Beginners break propellers, so each toy quadcopter carries two of this hand and two spares: 400,000 a year. It turns anticlockwise seen from above. z = 0 is the top of the sleeve that it sits on.

- The sleeve is 4.2 mm across at the top and 4.4 mm at its foot. A flat 1.7 mm from the axis runs 5 mm down. A pilot hole takes a 1.7 x 5 mm screw with a 3.2 mm head.
- The steel shaft inside the sleeve ends at z = -5.8. The sleeve's flange is at -10.4.
- The pod's crown reaches z = -6.8 and has a 7.6 mm hole round the sleeve.
- The next rotor is 155.6 mm away, and a guard rail stands at 75.6 mm radius.
- It must lift 0.45 N at 5,800 rpm on 5.6 mN m. A blocked rotor gives 23 mN m.
- The owner changes it with one small screwdriver.

Lift per watt grows with the disc, so the blades reach 70 mm, which leaves about 5.5 mm to the rail. Two blades taper from 20.5 mm chord near the root to 12.5 mm at the tip.

At full speed air passes down at about 3.5 m/s. At three quarters of the radius the blade moves at 32 m/s, so the air arrives at 6 degrees. The blade's pitch there is nearly 14 degrees, which leaves it working at 7 to 8. The pitch falls from 18.5 degrees near the root to 11.5 at the tip.

Moulded polypropylene bends in a knock where a stiffer plastic would snap.

The hub's bore has a matching flat, so the screw only holds the propeller down. The screw's head sinks into a well above a 1 mm floor. The hub reaches 4 mm down past the end of the steel shaft, so a knock to the blades is not left to the plastic sleeve alone.

CAD program (CadQuery, mm):

```python
"""Propeller CCW."""

import math
import cadquery as cq

PROP_TOP = 41
PIN_DRAFT = 0.6
CLEAR_D = 1.9
WELL_D = 3.6
SLEEVE_D = 4.2
SLEEVE_FLAT = 1.7
SLEEVE_TOP = 38.4
SLEEVE_FLAT_L = 4.5
PROP_R, LEADING_Y, KINK_R, TIP_CORNER_R = 70, 5.5, 15, 4
BLADE_ROOT, BLADE_TIP, BLADE_FLOW = (20.5, 18.5, 1.1), (12.5, 11.5, 0.95), 4
CAMBER, THICKEST_AT, EDGE_THINNING = 0.05, 0.42, 0.25  # parts of the chord and of the thickness
HUB_D, HUB_L, HUB_SWELL, HUB_FLOOR, HUB_PLAY = 6.4, 12.5, 0.8, 1, 0.2


def slope(degrees):
    return math.tan(math.radians(degrees))


def mix(a, b, t):
    return tuple(p + (q - p) * t for p, q in zip(a, b))


def post(d, tip, root, draft=PIN_DRAFT):
    """A round post or cored hole along z: d across at its tip, and wider by the draft at its root."""
    length = abs(tip - root)
    base, way = cq.Vector(0, 0, root), cq.Vector(0, 0, 1 if tip > root else -1)
    if draft:
        return cq.Solid.makeCone(d / 2 + length * slope(draft), d / 2, length, base, way)
    return cq.Solid.makeCylinder(d / 2, length, base, way)


def lead_in(d, mouth, way, depth):
    """A chamfer at the mouth of a hole that runs up (way 1) or down (-1)."""
    return cq.Solid.makeCone(d / 2 + depth * 0.6, d / 2 - 0.02, depth, cq.Vector(0, 0, mouth), cq.Vector(0, 0, way))


def chord_line(points):
    return cq.Edge.makeSpline(points, parameters=list(range(len(points))))


def blade_form(r, y):
    """Height of the camber line, and thickness, of the blade along +x. It twists from root to tip."""
    chord, pitch, thick = mix(BLADE_ROOT, BLADE_TIP, (r - KINK_R) / (PROP_R - KINK_R))
    s = (LEADING_Y - y) / chord  # 0 at the leading edge, 1 at the trailing edge
    z = HUB_SWELL * math.exp(-(math.hypot(r, y) / HUB_D) ** 2) - thick / 2 - s * chord * slope(pitch) + 4 * CAMBER * chord * s * (1 - s)
    return z, thick * (1 - EDGE_THINNING * ((s - THICKEST_AT) / (1 - THICKEST_AT)) ** 2)


def blade_sections():
    """From tip to tip, a little wider than the blades: rows of (x, y, z of the camber line, thickness). Over the hub one blade flows into the other."""
    rows = []
    for x in range(-PROP_R - 2, PROP_R + 3, 3):
        r, share = abs(x), (1 + math.tanh(x / BLADE_FLOW)) / 2
        front, back = LEADING_Y + 1, LEADING_Y - 1 - mix(BLADE_ROOT, BLADE_TIP, (r - KINK_R) / (PROP_R - KINK_R))[0]
        y0, y1 = mix((-front, -back), (back, front), share)
        rows.append([(x, y, *mix(blade_form(r, -y), blade_form(r, y), share)) for y in (y0 + (y1 - y0) * k / 8 for k in range(9))])
    return rows


def make_propeller_ccw():
    """Turns anticlockwise, seen from above. Here z = 0 is about the top of its hub, 2.6 above the brief's z = 0 at the top of the sleeve."""
    wires = []
    for row in blade_sections():
        back, face = ([cq.Vector(x, y, z + k * t / 2) for x, y, z, t in row] for k in (1, -1))
        wires.append(
            cq.Wire.assembleEdges(
                [chord_line(back), cq.Edge.makeLine(back[-1], face[-1]), chord_line(face[::-1]), cq.Edge.makeLine(face[0], back[0])]
            )
        )
    seat = SLEEVE_TOP - PROP_TOP

    blade = [(0, -LEADING_Y), (KINK_R, LEADING_Y - BLADE_ROOT[0]), (PROP_R, LEADING_Y - BLADE_TIP[0]), (PROP_R, LEADING_Y)]
    propeller = (
        cq.Workplane("XY", origin=(0, 0, -HUB_L))
        .polyline(blade + [(-x, -y) for x, y in blade])
        .close()
        .extrude(HUB_L + 2)
        .edges("|Z")
        .filter(lambda e: abs(e.Center().x) > PROP_R - 1)
        .fillet(TIP_CORNER_R)
        .edges("|Z")
        .filter(lambda e: abs(abs(e.Center().x) - KINK_R) < 1)
        .fillet(TIP_CORNER_R / 2)
        .intersect(cq.Workplane(obj=cq.Solid.makeLoft(wires)))
        .union(cq.Workplane(obj=post(HUB_D, -HUB_L, -1.1)))
        .union(cq.Workplane(obj=post(HUB_D - 0.6, 0.1, -1.3)))
    )

    # The bore fits the sleeve and its flat, and reaches down over the steel shaft
    r, flat = (SLEEVE_D + HUB_PLAY) / 2, SLEEVE_FLAT + HUB_PLAY / 2
    widening = SLEEVE_FLAT_L * slope(PIN_DRAFT)
    low_r, low_flat = r + widening, flat + widening
    y, low_y = math.sqrt(r**2 - flat**2), math.sqrt(low_r**2 - low_flat**2)
    bore = (
        cq.Workplane("XY", origin=(0, 0, seat))
        .moveTo(flat, y)
        .threePointArc((-r, 0), (flat, -y))
        .close()
        .workplane(offset=-SLEEVE_FLAT_L)
        .moveTo(low_flat, low_y)
        .threePointArc((-low_r, 0), (low_flat, -low_y))
        .close()
        .loft(combine=False)
    )
    return (
        propeller.cut(bore)
        .cut(cq.Workplane(obj=post(SLEEVE_D + HUB_PLAY + 0.1, seat - SLEEVE_FLAT_L, -HUB_L, 0.5)))
        .cut(cq.Workplane(obj=lead_in(SLEEVE_D + 2 * HUB_PLAY, -HUB_L, 1, 0.4)))
        .cut(cq.Workplane(obj=post(CLEAR_D, seat - 1, 0, 0)))
        .cut(cq.Workplane(obj=post(WELL_D, seat + HUB_FLOOR, 1)))
    )


result = make_propeller_ccw()
```
